- Holds an upper plate above a lower one on a small robot chassis; four share the work.
- Between the plates goes a circuit card 15 mm tall, with air for its wires. No more than 30 mm of height is free.
- Each plate is 3.5 mm thick and offers a 3.4 mm hole, countersunk on its far side so that an M3 x 10 screw sits flush.
- Wire holes of 7.6 mm lie 7 mm to either side of that hole, and the post should not overhang them.
- Load: 10 N on the upper plate, shared by four, plus pupils' knocks.
- The upper plate comes off now and then with a screwdriver.
- 12,000 a year.

A 15 mm card with wires needs some air, so I make the post 20 mm long. Sideways, the wire holes begin 7 - 3.8 = 3.2 mm from its axis. A 4.7 mm hexagon reaches 2.7 mm at its corners, so it stands wholly on metal, and its flats can be gripped while a screw is driven.

Hexagon bar in free-cutting brass suits this: saw, face, chamfer, drill and tap, with no milling. The bore runs through at 2.5 mm, the M3 core size, and each end is threaded 8 mm deep. A flush M3 x 10 screw passes 3.4 mm of plate and enters 6.6 mm, so it never bottoms. The thread leaves 0.85 mm of wall at the flats, enough for a quarter of 10 N. Each mouth opens to 3.3 mm to start the screw.

The model, in build123d:

```python
"""Post."""

from build123d import *

post_af = 4.7
post_h = 20
m3 = 3
m3_core = 2.5
post_thread, post_chamfer, post_mouth = 8, 0.4, 3.3


def turned(*points):
    """A solid of revolution about z, from (radius, z) points."""
    with BuildPart() as solid:
        with BuildSketch(Plane.XZ):
            Polygon(*points, align=None)
        revolve(axis=Axis.Z)
    return solid.part


with BuildPart() as post:
    with BuildSketch():
        RegularPolygon(post_af / 2, 6, major_radius=False)
    extrude(amount=post_h)
    end = [(post_af / 2 + post_chamfer, post_chamfer), (post_af / 2, 0), (post_mouth / 2, 0), (m3 / 2, (post_mouth - m3) / 2), (m3 / 2, post_thread), (m3_core / 2, post_thread)]
    add(turned(*end, *[(r, post_h - z) for r, z in reversed(end)]), mode=Mode.INTERSECT)

result = post.part
```
